This is the rotating outer part of a brushless motor that drives a spin coater's spindle directly, at up to 10,000 rpm with a peak of 0.05 N m. Heights count from the top of the shim on the upper bearing.

It carries 14 magnets, each 5.2 wide, 1.7 thick and 7 long, on a circle of 28.6 inside diameter, from -9.5 to -2.5. It must close their magnetic circuit. The stator inside is 28 in diameter, with windings up to -0.85. Position sensors lie under the magnets, their tops at -10.4.

The spindle is 4.995 in diameter, with a flat 3 long and 0.3 deep centred at 4.5; its flange rests on this part at height 7. A preload of 8 N clamps the part between flange and shim. A fixed cap surrounds it: 38 bore up to height 3, then 15 bore. The motor warms up, so some air should pass through. Yearly need: 150.

The magnets need iron behind them, so this is steel, and a free-cutting grade suits turning. Rim, magnet seat and bore are turned in one chucking so that they run true; zinc plating follows, with the bore plugged, because 8 µm of zinc on its wall would use up its 0.015 mm of play on the spindle.

The magnets seat in a 32.04 mm bore and stand against a 0.5 mm ledge, which sets their height. At speed each 0.47 g magnet presses outward with about 8 N, so the rim carries it and the glue does not. The rim is 35 outside, which leaves 1.5 mm to the cap.

A 2 mm roof leads to a 13 mm boss, which clears the cap's neck by 1 mm. The 5.01 mm bore is 7 long and slides on the spindle. An M3 set screw through the boss bears on the flat; 0.05 N m is only 20 N at the shaft's surface. Six 5.5 mm holes in the roof let air through.

The model, in build123d:

```python
"""Motor bell. Heights here count from the motor's underside, 16 below the top of the shim."""

import math
from build123d import *

def polar(radius, angle):
    return radius * math.cos(math.radians(angle)), radius * math.sin(math.radians(angle))


def ring_of(count, circle, first):
    return [polar(circle / 2, first + 360 * k / count) for k in range(count)]


M3 = 3
GLUE_PLAY = 0.04  # of a bonded round seat
STATOR_D = 28
STATOR_MID = 10
MAGNET_H = 7
MAGNET_T = 1.7
BELL_WINDOWS, BELL_WINDOW_D, BELL_EDGE = ring_of(6, 20.5, 30), 5.5, 1
BELL_D, BELL_FROM, BELL_H, BELL_ROOF, BELL_LEDGE, AIR_GAP = 35, 6, 18, 2, 0.5, 0.3  # the magnets stand against the ledge
BOSS_D, BOSS_H, BOSS_PLAY = 13, 5, 0.015
MAGNET_R = STATOR_D / 2 + AIR_GAP
BELL_BORE = 2 * (MAGNET_R + MAGNET_T) + GLUE_PLAY
BEARING_BORE = 5
BEARING_PLAY = 0.005  # the bearings' inner rings slide on the spindle
SPINDLE_D = BEARING_BORE - BEARING_PLAY


def profile(*points):
    """Half section of a round piece, as (radius, height)."""
    with BuildSketch(Plane.XZ) as section:
        Polygon(*points, align=None)
    return section.sketch


bore, wall, ledge, ceiling, top = (SPINDLE_D + BOSS_PLAY) / 2, BELL_BORE / 2, STATOR_MID + MAGNET_H / 2, BELL_H - BELL_ROOF, BELL_H + BOSS_H
section = profile(
    (bore, ceiling), (wall - BELL_LEDGE, ceiling), (wall - BELL_LEDGE, ledge), (wall, ledge), (wall, BELL_FROM), (BELL_D / 2, BELL_FROM),
    (BELL_D / 2, BELL_H - BELL_EDGE), (BELL_D / 2 - BELL_EDGE, BELL_H), (BOSS_D / 2, BELL_H), (BOSS_D / 2, top), (bore, top))
with BuildPart() as bell:
    revolve(section, Axis.Z)
    with Locations(BELL_WINDOWS):
        Hole(BELL_WINDOW_D / 2)
    with BuildSketch(Plane.YZ):
        with Locations((0, BELL_H + BOSS_H / 2)):
            Circle(M3 / 2)  # tapped
    extrude(amount=BOSS_D, mode=Mode.SUBTRACT)

result = bell.part
```
